Six hardened tubular punches, cutting 2 to 4.5 mm holes, take turns to land on this small block at the end of every stroke. It must let them cut right through leather and card without dulling them over 5,000 holes.

Datum is the seat, the outside of a pressed jaw 2 mm thick and 14 mm wide, with a flat only 6 mm wide between its rounded sides. A 4.1 mm hole goes through it. Inside, the jaw is 10 mm wide and over 4 mm deep. When the tool is shut, the punch edge lies 4 mm above the seat and parallel to it. Allow for the punch landing 1 mm off centre.

The worst squeeze presses with 1200 N. Nothing may work loose or turn up in the strap's way. We build 100,000 tools a year, each with one of these.

The punch edge must meet something softer than itself, yet firm enough not to be cut through. Brass C260 does that, and it is ductile enough to be cold-headed from wire and riveted.

The head is 9 mm across and 4 mm high, which puts its face at the level of the closed edge. Its 0.4 mm rounded rim leaves an 8.2 mm flat. The largest punch, about 4.6 mm over its edge, can land 1 mm off centre and still have 0.8 mm to spare. The rounding also keeps straps from catching.

A 4 mm stem drops through the 4.1 mm hole, and its end is upset inside the jaw to a 5.8 mm head, 1.2 mm high. Cutting presses the block onto its seat, so this rivet only has to keep it in place. The face will gather shallow ring marks, the price of sparing the punches.

The part in CadQuery (millimetres):

```python
"""Anvil."""

import cadquery as cq

SHEET = 2
ANVIL_D, ANVIL_H, ANVIL_EDGE = 9, 4, 0.4
STEM_D, STEM_HEAD_D, STEM_HEAD_H = 4, 5.8, 1.2

anvil = (
    cq.Workplane("XY")
    .circle(ANVIL_D / 2)
    .extrude(ANVIL_H)
    .edges("%CIRCLE")
    .fillet(ANVIL_EDGE)
)
stem = cq.Workplane("XY").circle(STEM_D / 2).extrude(-SHEET)
stem_head = (
    cq.Workplane("XY", origin=(0, 0, -SHEET))
    .circle(STEM_HEAD_D / 2)
    .extrude(-STEM_HEAD_H)
    .faces("<Z")
    .edges()
    .fillet(ANVIL_EDGE)
)

result = anvil.union(stem).union(stem_head)
```
